Inside a robot's base, the cable bundle must be held before it rises into the turning column, so that no twist or tug reaches the sockets. The bundle is 45 mm across. It is gripped by a bought split clamp, 86 mm square and 17 thick, with a lining 58 outside and two M6 × 25 screws diagonally opposite on a 92 circle.

The bracket hangs from a flat face of the base's casting, which is left as cast. The bundle runs parallel to that face, with its centre 100 mm from it. The face has two M8 threads, 40 apart across the bundle's direction. Their line lies 27 mm along the bundle from the plane on which the clamp sits.

Plan for a pull of 300 N along the bundle. It is dry in there. One per robot, 150 robots a year.

An angle does this job: a foot on the face and a leg that the bundle passes through. It is laser cut from 5 mm S235, bent once, tapped and powder coated.

The pull of 300 N acts 100 mm from the face. Across the foot's two holes, its weakest section, that gives 300 × 100 / (72 × 5² / 6) = 100 MPa, under half the steel's yield.

The leg is 90 wide, just over the clamp, and ends 45 mm past the bundle's centre. Its eye is 66, so the 58 lining and the cables never touch a steel edge. The clamp's screws go straight into threads in the leg, five turns each, and need no nuts in a place that is hard to reach.

The foot is 45 long, with two 9 mm holes. The inside bend radius equals the thickness. The free corners are rounded by 8 mm, as cables lie near them.

CAD program (FreeCAD, mm):

```python
"""Base bracket, drawn upside down: it hangs from the face at z = 0, and the clamp sits on the leg's outer face, x = 0."""

import math
import FreeCAD as App
import Part
from FreeCAD import Vector


def polar(radius, angle):
    return radius * math.cos(math.radians(angle)), radius * math.sin(math.radians(angle))


CLEARANCE = {3: 3.4, 4: 4.5, 5: 5.5, 6: 6.6, 8: 9, 10: 11, 12: 13.5, 16: 17.5}

BRACKET_T, BRACKET_WIDTH, BRACKET_FOOT, BRACKET_EYE = 5, 90, 45, 66  # harness brackets
BRACKET_SCREWS = (8, [(27, y) for y in (-20, 20)])  # size and places
BASE_BRACKET_REACH = 100
CLAMP_SCREWS = (6, [polar(92 / 2, angle) for angle in (45, 225)])
BRACKET_BEND_R = 5


def bracket(reach):
    """A foot along x and a leg along z, with an eye for the harness and threads for its clamp."""
    height = reach + BRACKET_WIDTH / 2
    bend = BRACKET_BEND_R + BRACKET_T  # outer radius, and the centre of both arcs

    def point(x, z):
        return Vector(x, -BRACKET_WIDTH / 2, z)

    def bend_middle(radius):
        x, z = polar(radius, 225)
        return point(bend + x, bend + z)

    profile = Part.Wire([
        Part.makePolygon([point(bend, 0), point(BRACKET_FOOT, 0), point(BRACKET_FOOT, BRACKET_T), point(bend, BRACKET_T)]),
        Part.Arc(point(bend, BRACKET_T), bend_middle(BRACKET_BEND_R), point(BRACKET_T, bend)).toShape(),
        Part.makePolygon([point(BRACKET_T, bend), point(BRACKET_T, height), point(0, height), point(0, bend)]),
        Part.Arc(point(0, bend), bend_middle(bend), point(bend, 0)).toShape(),
    ])
    part = Part.Face(profile).extrude(Vector(0, BRACKET_WIDTH, 0))

    # outer corners of the leg's top and the foot's end
    corners = []
    for edge in part.Edges:
        c = edge.CenterOfMass
        at_side = abs(abs(c.y) - BRACKET_WIDTH / 2) < 1e-3
        at_end = abs(c.z - height) < 1e-3 or abs(c.x - BRACKET_FOOT) < 1e-3
        if at_side and at_end:
            corners.append(edge)
    part = part.makeFillet(8, corners)

    holes = [Part.makeCylinder(BRACKET_EYE / 2, BRACKET_T, Vector(0, 0, reach), Vector(1, 0, 0))]
    size, places = BRACKET_SCREWS
    holes += [Part.makeCylinder(CLEARANCE[size] / 2, BRACKET_T, Vector(x, y, 0)) for x, y in places]
    size, places = CLAMP_SCREWS
    holes += [Part.makeCylinder(size / 2, BRACKET_T, Vector(0, y, reach - z), Vector(1, 0, 0)) for y, z in places]
    return part.cut(holes)


result = bracket(BASE_BRACKET_REACH)
Part.show(result)
```
